This piece ends the tether at the robot. It should stay on the tether and come off the robot with it, from outside.

Zero is the outer face of a 12 mm anchor plate, which has a 24.4 mm hole and four M6 threads on a 56 circle. Outward from 28, a polyurethane bend restrictor is glued on; its bore is 26 and takes 42 of length. Its body is 44 across, and its nose ends at 178. The tether is 12 across, with a 7 mm core that runs on unbroken into the robot. Its aramid braid has to be anchored here in resin.

Design for 1,000 N straight out, or the same across at the restrictor's nose, in sea water. We build 20 a year.

A side pull on a long lever settles this piece. I turn it from stainless 316, which takes the load and the sea without a coating.

A flange 70 across and 8 thick seats on the anchor, centred by a 24 mm pilot. Its four screws lie just outside the restrictor, so a long key reaches them along it. Behind the flange the root is 32 across with a 5 mm blend, and tapers to 25.95 for the restrictor.

At the flange, 170 N m gives about 55 MPa, and an estimated 157 in the blend. Where the restrictor begins, 1,000 N × 150 mm on 25.95 with a 12 mm bore gives 92 MPa, against a yield of 205.

The bore widens from 12 to 15.5 toward the robot over 30 mm. A pull wedges the potted braid tighter into this cone, so the resin's bond does not carry the load alone.

The part in CadQuery (millimetres):

```python
"""Tether stem."""

import cadquery as cq

CLEARANCE = {3: 3.4, 4: 4.5, 5: 5.5, 6: 6.6, 8: 9, 12: 13.5}
SLIP = 0.05  # off the diameter of a shaft or spigot that slides in
FRAME_T = 12
TETHER_D = 12
RESTRICTOR_X = -500
ANCHOR_X = -466
STEM_L, STEM_D, STEM_ROOT_D, STEM_FLANGE_D, STEM_FLANGE_T, STEM_SCREW_R, STEM_PILOT_D, STEM_PILOT_L = 70, 26, 32, 70, 8, 28, 24, 4
POTTING_D = 15.5
POTTING_L = 30


def rim(d, z):
    """Picks the circular edge of diameter d at height z."""
    return lambda e: e.geomType() == "CIRCLE" and abs(e.radius() - d / 2) < 1e-3 and abs(e.Center().z - z) < 1e-3


STEM_SEAT, POTTING_Z = ANCHOR_X - FRAME_T / 2 - RESTRICTOR_X, POTTING_L - STEM_PILOT_L
TETHER_STEM = [(POTTING_D / 2, -STEM_PILOT_L), (STEM_PILOT_D / 2, -STEM_PILOT_L), (STEM_PILOT_D / 2, 0), (STEM_FLANGE_D / 2, 0), (STEM_FLANGE_D / 2, STEM_FLANGE_T),
               (STEM_ROOT_D / 2, STEM_FLANGE_T), ((STEM_D - SLIP) / 2, STEM_SEAT), ((STEM_D - SLIP) / 2, STEM_L), (TETHER_D / 2, STEM_L),
               (TETHER_D / 2, POTTING_Z)]  # the tether's pull wedges its potted cone into this taper


def make_tether_stem():
    """Stays on the tether, and comes off the robot by four screws from outside."""
    return (
        cq.Workplane("XZ")
        .polyline(TETHER_STEM)
        .close()
        .revolve(360, (0, 0, 0), (0, 1, 0))
        .edges().filter(rim(STEM_PILOT_D, -STEM_PILOT_L)).chamfer(1)
        .edges().filter(rim(STEM_FLANGE_D, 0)).chamfer(0.5)
        .edges().filter(rim(STEM_FLANGE_D, STEM_FLANGE_T)).chamfer(1)
        .edges().filter(rim(STEM_ROOT_D, STEM_FLANGE_T)).fillet(5)
        .edges().filter(rim(STEM_D - SLIP, STEM_L)).fillet(2)
        .edges().filter(rim(TETHER_D, STEM_L)).chamfer(0.8)
        # a key reaches them along the restrictor
        .copyWorkplane(cq.Workplane("XY", origin=(0, 0, STEM_FLANGE_T)))
        .polarArray(STEM_SCREW_R, 45, 360, 4)
        .hole(CLEARANCE[6])
    )


result = make_tether_stem()
```
